The last gear of a small robot motor also holds the shaft that pupils plug in. All depths are from the motor's mounting face.

Requirements:
- Driven by a hardened steel pinion: 12 teeth, module 0.6, 20 degrees, profile shift +0.25. The axes are 12 mm apart; backlash is 0.1. The pinion's teeth run from 8.55 to 11.95 deep.
- Runs in a plastic bearing 7.75 across that opens at the mounting face. The bearing's inner thrust face is 8.0 deep.
- Another gear on the same axis ends 11.7 deep.
- A fixed 2 mm pin on the axis steadies the rear; its tip is 9.0 deep.
- The shaft is 3.175 square, its corners rounded to a radius of 0.5, and is pushed in 7.2 deep by hand.
- Stall torque 0.41 N m, free speed 120 rpm, in grease.
- Must not stand out of the mounting face.

Five go into each robot, so 250,000 a year.

Twelve millimetres between axes at module 0.6 makes 40 teeth in all: 28 here. At stall the teeth carry 410 / 8.4 = 49 N. The wheel is 3.4 wide, but the pinion covers only 3.0 of that, so the root sees 49 / (3.0 × 0.6 × 0.3) = 91 MPa, more than acetal or nylon bears for long but easy for hardened steel.

At 250,000 a year, pressing and sintering gives teeth and square socket without cutting. It wants walls of about 1.5, and the shape keeps to that: 1.6 from the socket's corner to the outside of the hub, and 1.5 between the socket's floor and the pin's hole.

The hub is 7.6 across, for 0.15 of play in the bearing, and ends 0.15 below the mounting face. The wheel fits between thrust face and neighbouring gear with 0.15 at each side. The socket is 3.25 square with a flared mouth and reaches 7.4 deep. From behind, a 2.15 hole runs on the fixed pin and stops 0.1 beyond its tip.

CAD program (FreeCAD, mm):

```python
"""Output gear. The last wheel, with the square socket for a kit shaft.
z = 0 is the wheel's rear face, 11.55 deep in the motor; +z points toward the mounting face."""

import math
import FreeCAD as App
import Part
from FreeCAD import Vector

LEAD_IN = 0.3
SLIP = 0.15
PRESSURE_ANGLE = 20
BULKHEAD_FRONT = -19.25
STAGES = [(0.4, 12, 48, 1.8, 0.06), (0.6, 10, 30, 1.8, 0.1), (0.6, 10, 30, 2.6, 0.1), (0.6, 12, 28, 3.4, 0.1)]
FINE_MODULES, FINE_PINIONS, FINE_WHEELS, WHEEL_WIDTHS, FINE_BACKLASHES = zip(*STAGES)
FINE_SHIFT, WHEEL_GAP, RUNNING_PLAY, FIRST_STAGE = 0.25, 0.4, 0.15, BULKHEAD_FRONT + LEAD_IN
WHEEL_Z = [FIRST_STAGE + sum(WHEEL_WIDTHS[:k]) + k * WHEEL_GAP for k in range(len(STAGES))]
OUTPUT_Z = WHEEL_Z[-1]
OUTPUT_HUB, OUTPUT_SOCKET, SOCKET_DEPTH = 7.6, 3.25, 7.4
GEAR_PIN = 2.0
OUTPUT_PIN_LENGTH = 12.0
PIN_FLOAT = 0.1
OUTPUT_PIN_FOOT = -21.0


def polar(radius, angle):
    return Vector(radius * math.cos(math.radians(angle)), radius * math.sin(math.radians(angle)), 0)


def toothed(teeth, module, backlash, shift=0):
    """An involute outline with a tooth on +x; backlash is that of the pair."""
    pressure, radius = math.radians(PRESSURE_ANGLE), module * teeth / 2
    base, tip, root = radius * math.cos(pressure), radius + module * (1 + shift), radius - module * (1.25 - shift)
    foot, step = max(base, root), 360 / teeth

    def half_tooth(r):
        roll = math.acos(min(base / r, 1))
        return math.degrees((math.pi / 2 + 2 * shift * math.tan(pressure) - backlash / 2 / module) / teeth + math.tan(pressure) - pressure - math.tan(roll) + roll)

    flank = (foot, (3 * foot + 2 * tip) / 5, tip)
    edges = []
    for k in range(teeth):
        middle = k * step
        rising = [polar(r, middle - half_tooth(r)) for r in flank]
        falling = [polar(r, middle + half_tooth(r)) for r in reversed(flank)]
        root_start = polar(root, middle - half_tooth(foot))
        root_end = polar(root, middle + half_tooth(foot))
        next_root = polar(root, middle + step - half_tooth(foot))
        if root < foot:
            edges.append(Part.LineSegment(root_start, rising[0]).toShape())
        edges.append(Part.Arc(*rising).toShape())
        edges.append(Part.LineSegment(rising[-1], falling[0]).toShape())
        edges.append(Part.Arc(*falling).toShape())
        if root < foot:
            edges.append(Part.LineSegment(falling[-1], root_end).toShape())
        edges.append(Part.LineSegment(root_end, next_root).toShape())
    return Part.Face(Part.Wire(edges))


def fine_wheel(stage):
    return toothed(FINE_WHEELS[stage], FINE_MODULES[stage], FINE_BACKLASHES[stage], -FINE_SHIFT)


def rounded_square(side, radius, z):
    half, flat = side / 2, side / 2 - radius
    middle = flat + radius * math.sqrt(0.5)
    edges = []
    for k in range(4):
        turn = App.Rotation(Vector(0, 0, 1), 90 * k)
        a, b, c, d = [turn.multVec(Vector(x, y, z)) for x, y in ((half, -flat), (half, flat), (middle, middle), (flat, half))]
        edges += [Part.LineSegment(a, b).toShape(), Part.Arc(b, c, d).toShape()]
    return Part.Wire(edges)


top = -OUTPUT_Z - RUNNING_PLAY
wheel = fine_wheel(3).extrude(Vector(0, 0, WHEEL_WIDTHS[3]))
hub = Part.makeCylinder(OUTPUT_HUB / 2, top)
output = wheel.fuse(hub).removeSplitter()

sections = [
    rounded_square(side, LEAD_IN, z)
    for z, side in ((-OUTPUT_Z - SOCKET_DEPTH, OUTPUT_SOCKET), (top - LEAD_IN, OUTPUT_SOCKET), (top, OUTPUT_SOCKET + 2 * LEAD_IN))
]
socket = Part.makeLoft(sections, True, True)
pin_hole = Part.makeCylinder((GEAR_PIN + SLIP) / 2, OUTPUT_PIN_FOOT + OUTPUT_PIN_LENGTH + PIN_FLOAT - OUTPUT_Z)

result = output.cut(socket).cut(pin_hole)
Part.show(result)
```
